- Cord housing for a hand-fitted DC plug. It must grip a 13 mm cord and lock the plug into a panel, and a thumb must free it.
- Datum, in mm: y 0 on the plug's back face, forward positive; heights from the plug's axis.
- Plug: flange 66 x 33; tapping screws of 2.9 come through it at ±28 and reach back to y −8.5. Three wires spread from the cord to a pitch of 15, and sleeves on them reach back to y −3 within 20 of centre.
- Panel: from y 7.3 to 8.5. Above the plug it has a slot 16 wide, from 17.55 to 22.55 high.
- Cord gland: M20, with a locknut 26 across flats and 6 thick, which no spanner can reach.
- At most 50 long behind the datum without the gland.
- 28 A at 138 V, V0, indoors, few matings. 8,000 a year.

The wires need length to spread, so the body is a box 46 x 33 mm and 40 mm long with 2 mm walls. The gland sits in a 20.2 mm hole in its floor. There the cavity is about 27.7 mm high, less than the locknut's 30 mm over corners, so the walls hold the nut while the gland is tightened.

The latch is moulded on: a tongue 2.5 mm thick and 14 mm wide at the barb, free for 30.8 mm. The barb catches 1.6 mm behind the slot's upper edge, with 0.3 mm of play. Bending it that far takes 3 x 2,350 x 17.4 x 1.6 / 30.8³, about 7 N at the barb, and about twice that for a thumb 20 mm from the root. The strain is 1.5 x 2.5 x 1.6 / 30.8² = 0.6% as it snaps in and about 0.8% under the thumb, which polycarbonate stands for few matings.

Bosses 6 mm across outside the box take the plug's screws. With the tongue open beneath and everything drafted one way, a straight-pull mould suffices.

The part in OpenSCAD (millimetres):

```openscad
// Lead hood. A gland in its floor grips the cord, and its walls hold the gland's nut. A thumb on the latch frees the plug.

$fn = 96;
eps = 0.01;

SHELL_WALL = 2;
PLUG_FLANGE = [66, 33, 2.5];
PLUG_SCREW_X = 28;
COLLAR_L = 4;
BOSS_D = 6;
BOSS_L = 10;
HOOD_Y = -PLUG_FLANGE[2] - SHELL_WALL;
HOOD_W = 46;  // the lead's hood
HOOD_L = 40;
LATCH_W = 14;
LATCH_T = 2.5;
LATCH_BARB = 1.8;
LATCH_ROOT = -22;
LATCH_Y = COLLAR_L + 0.3 - HOOD_Y;  // its barb catches behind the socket's panel
LATCH_Z = PLUG_FLANGE[1] / 2 + 3;
PILOT_D = 2.4;
GLAND_HOLE = 20.2;
DRAFT = 1;
SCREW_DRAFT = 0.6;

top = PLUG_FLANGE[1] / 2;
upper = LATCH_Z + LATCH_T;
tip = LATCH_Y + 6;
crest = upper + 0.35 + LATCH_BARB;

function unit(v) = v / norm(v);

// Points of an arc of radius r that rounds the corner between two neighbours.
function fillet(before, corner, after, r, steps = 24) =
    let (
        u = unit(before - corner),
        v = unit(after - corner),
        half = acos(u * v) / 2,
        centre = corner + unit(u + v) * r / sin(half),
        first = corner + u * r / tan(half) - centre,
        start = atan2(first[1], first[0]),
        sweep = -sign(cross(u, v)) * (180 - 2 * half)
    )
    [for (i = [0 : steps]) centre + r * [cos(start + sweep * i / steps), sin(start + sweep * i / steps)]];

// A rounded rectangle drawn out along -Y, with a degree of draft.
// The edge of its far end is rounded by end_r.
module rounded_block(width, height, radius, length, end_r = 0) {
    steps = end_r > 0 ? 24 : 0;
    arc_x = radius - (length - end_r) * tan(DRAFT) - end_r / cos(DRAFT);
    arc = [
        for (i = [0 : steps])
            let (a = DRAFT + (90 - DRAFT) * i / 24)
            [arc_x + end_r * cos(a), length - end_r + end_r * sin(a)]
    ];
    rotate([90, 0, 0])
        hull()
            for (x = [-1, 1], y = [-1, 1])
                translate([x * (width / 2 - radius), y * (height / 2 - radius), 0])
                    rotate_extrude()
                        polygon(concat([[0, 0], [radius, 0]], arc, [[0, length]]));
}

module hood_flange() {
    rounded_block(PLUG_FLANGE[0], PLUG_FLANGE[1], 4, SHELL_WALL);
}

// The latch seen from above, between two heights; it is widest at its barb.
module latch_plan(low, high) {
    half = [[LATCH_W / 2 - 0.4, LATCH_ROOT - 3], [LATCH_W / 2, LATCH_Y + 0.8], [LATCH_W / 2 - 1.5, LATCH_Y + 6]];
    translate([0, 0, low])
        linear_extrude(high - low)
            polygon(concat(half, [for (i = [2 : -1 : 0]) [-half[i][0], half[i][1]]]));
}

module side() {
    heel = [LATCH_ROOT - 3, top - 1];
    lip = [0, top];
    slot_low = [LATCH_ROOT, top + 0.25];
    slot_high = [LATCH_ROOT, LATCH_Z];
    nose = [tip, LATCH_Z + 0.4];
    barb = [LATCH_Y, upper + 0.35];
    back = [LATCH_ROOT - 3, upper];
    polygon(concat(
        [heel, [0, top - 1], lip],
        fillet(lip, slot_low, slot_high, 1),
        fillet(slot_low, slot_high, nose, 1),
        [nose, [tip, LATCH_Z + 1.5], [LATCH_Y + 0.8, crest], [LATCH_Y, crest], barb],
        fillet(barb, back, heel, 1)
    ));
}

module latch() {
    intersection() {
        rotate([90, 0, 90])
            linear_extrude(2 * LATCH_W, center = true)
                side();
        latch_plan(0, crest + 1);
    }
}

module screws() {
    for (x = [-PLUG_SCREW_X, PLUG_SCREW_X])
        translate([x, 0, 0])
            rotate([90, 0, 0])
                children();
}

module bosses() {
    screws()
        cylinder(h = BOSS_L, r1 = BOSS_D / 2, r2 = BOSS_D / 2 - BOSS_L * tan(SCREW_DRAFT));
}

module pilots() {
    r = (PILOT_D + 0.2) / 2;
    screws()
        translate([0, 0, -eps])
            cylinder(h = BOSS_L + 2 * eps, r1 = r, r2 = r - BOSS_L * tan(SCREW_DRAFT));
}

module hood() {
    difference() {
        union() {
            rounded_block(HOOD_W, 2 * top, 4, HOOD_L, end_r = 2);
            hood_flange();
            latch();
            bosses();
        }
        translate([0, eps, 0])
            rounded_block(HOOD_W - 2 * SHELL_WALL, 2 * (top - SHELL_WALL), 2, HOOD_L - SHELL_WALL + eps);
        pilots();
        rotate([90, 0, 0])
            translate([0, 0, HOOD_L - SHELL_WALL - eps])
                cylinder(h = SHELL_WALL + 2 * eps, d = GLAND_HOLE);
    }
}

hood();
```
